Please design the sheet for the stator of a two-phase hybrid stepper with 200 steps a turn. All positions are from the motor's axis.

The rotor has 50 teeth, is 34.8 mm across and runs with 0.1 mm of air all round. The stack is 22 mm long and carries eight coils, four to a phase. Each has 66 turns of 0.335 mm wire, wound from inside the bore over plastic liners 1 mm thick.

The rear end housing is 56.1 mm square, the front one 56.4. Four M2.5 screws pass through at ±15.3 across and ±25.2 up. Hex keys for the mounting screws pass along the outside at ±27, ±22 and need 5 mm of width. The field alternates at up to 375 Hz, and the winding may reach 130 °C. We use 44,000 sheets a year.

At 44,000 a year this is work for a progressive die. The strip is 0.5 mm M400-50A with bonding varnish, so 44 sheets bake into one 22 mm block, whose bore is then honed to 35 mm. A bore punched at that finished size would leave nothing to hone, so the die punches it at 34.9, which leaves 0.05 a side. The floors of the tooth gaps are set from the finished bore.

Eight poles stand 45 degrees apart, which is 6.25 rotor teeth. Neighbouring poles are therefore a quarter of a tooth out of step, and that gives 200 steps. Each pole has six teeth spaced 6.9 degrees, parted by gaps 1.25 wide and, once the bore is honed, 0.9 deep.

A pole is 5.6 wide and its flux splits two ways, so the yoke needs 2.8. It has 3.1 at its thinnest, at the shallow flute along each side and at the corner notches. The shoes are 11.2 wide, and the slots between them open into the bore for the winding needle. Notches in the corners start 18.2 from both centrelines and let the hex keys pass. Inner slot corners have a radius of 0.3 for the punch. The screw holes are 2.7.

The part in FreeCAD (millimetres):

```python
"""Stator lamination."""

import FreeCAD as App
import Part
from FreeCAD import Vector
from math import cos, hypot, radians, sin, tan

BODY = 56.4  # NEMA 23
MOTOR_W = 56.1  # stator and rear end housing
TIE_W = 30.6
TIE_H = 50.4
TIE_HOLE_D = 2.7
SHEET_T = 0.5
NOTCH = (MOTOR_W, 18.2, 18.2, 5, 1.5, 1.5)  # width, wall across, ledge up, radii of the cove, the wall's edge and the ledge's edge
FACE_RELIEF_W, FACE_RELIEF_DEPTH, FACE_RELIEF_RAMP = 23, 0.25, 2
STATOR_BORE, PUNCHED_BORE = 35, 34.9  # the baked stack is honed to the first, from which the tooth gaps are set
POLES, POLE_TEETH, POLE_TOOTH_STEP = 8, 6, 6.9
POLE_W, SHOE_W, SHOE_BACK, YOKE_AF = 5.6, 11.2, 19.2, 49.4
TOOTH_GAP_W, TOOTH_GAP_DEPTH = 1.25, 0.9
PUNCH_R = 0.3
TIES = [(i * TIE_W / 2, j * TIE_H / 2) for i in (1, -1) for j in (1, -1)]


def turned(point, angle):
    x, y = point
    return x * cos(radians(angle)) - y * sin(radians(angle)), x * sin(radians(angle)) + y * cos(radians(angle))


def prism(points):
    """A polygon in XY, as thick as the sheet."""
    corners = [Vector(x, y, 0) for x, y in points]
    return Part.Face(Part.makePolygon(corners + corners[:1])).extrude(Vector(0, 0, SHEET_T))


def fillet_upright(shape, radius, chosen):
    """Round the edges through the sheet whose place (x, y) is chosen."""
    edges = []
    for e in shape.Edges:
        c = e.CenterOfMass
        if abs(c.z - SHEET_T / 2) < 0.01 and chosen(c.x, c.y):
            edges.append(e)
    return shape.makeFillet(radius, edges)


def around(shape, angles):
    return [shape.rotated(Vector(0, 0, 0), Vector(0, 0, 1), a) for a in angles]


def body_outline(width, wall, ledge, cove, wall_edge, ledge_edge):
    """The motor's square with its four corners notched for the mounting screws."""
    outline = Part.makeBox(width, width, SHEET_T, Vector(-width / 2, -width / 2, 0))
    notches = [Part.makeBox(BODY, BODY, SHEET_T, Vector(x, y, 0)) for x in (wall, -wall - BODY) for y in (ledge, -ledge - BODY)]
    outline = outline.cut(notches)
    outline = fillet_upright(outline, cove, lambda x, y: max(abs(x), abs(y)) < width / 2 - 0.01)
    outline = fillet_upright(outline, wall_edge, lambda x, y: abs(y) > width / 2 - 0.01)
    return fillet_upright(outline, ledge_edge, lambda x, y: abs(x) > width / 2 - 0.01)


def slot_corners():
    """The winding slot between the pole on +X and the next one; it opens into the bore."""
    step = 360 / POLES
    side = [(STATOR_BORE / 2 - 2, SHOE_W / 2), (SHOE_BACK, SHOE_W / 2), (SHOE_BACK, POLE_W / 2), (YOKE_AF / 2, POLE_W / 2)]
    return side + [(YOKE_AF / 2, YOKE_AF / 2 * tan(radians(step / 2)))] + [turned((u, -v), step) for u, v in side[::-1]]


def stator_gap_angles():
    return [k * 360 / POLES + (n - POLE_TEETH / 2 + 1) * POLE_TOOTH_STEP for k in range(POLES) for n in range(POLE_TEETH - 1)]


def face_relief():
    """The shallow flute in the stator's side on +X."""
    side, floor, half = MOTOR_W / 2, MOTOR_W / 2 - FACE_RELIEF_DEPTH, FACE_RELIEF_W / 2
    return [(side, -half - FACE_RELIEF_RAMP), (floor, -half), (floor, half), (side, half + FACE_RELIEF_RAMP)]


def tooth_gap():
    """The round-bottomed gap between two teeth, on +X; it opens into the bore."""
    start, tip, r = STATOR_BORE / 2 - TOOTH_GAP_DEPTH, STATOR_BORE / 2 + TOOTH_GAP_DEPTH, TOOTH_GAP_W / 2
    a, b = Vector(start, -r, 0), Vector(tip - r, -r, 0)
    c, d = Vector(tip - r, r, 0), Vector(start, r, 0)
    wire = Part.Wire([
        Part.LineSegment(a, b).toShape(),
        Part.Arc(b, Vector(tip, 0, 0), c).toShape(),
        Part.LineSegment(c, d).toShape(),
        Part.LineSegment(d, a).toShape(),
    ])
    return Part.Face(wire).extrude(Vector(0, 0, SHEET_T))


slot = fillet_upright(prism(slot_corners()), PUNCH_R, lambda x, y: hypot(x, y) > SHOE_BACK)
sheet = body_outline(*NOTCH)
sheet = sheet.cut(around(prism(face_relief()[::-1]), [k * 90 for k in range(4)]))
sheet = sheet.cut(Part.makeCylinder(PUNCHED_BORE / 2, SHEET_T))
sheet = sheet.cut(around(slot, [k * 360 / POLES for k in range(POLES)]))
sheet = sheet.cut(around(tooth_gap(), stator_gap_angles()))
sheet = sheet.cut([Part.makeCylinder(TIE_HOLE_D / 2, SHEET_T, Vector(x, y, 0)) for x, y in TIES])

result = sheet.removeSplitter()
Part.show(result)
```
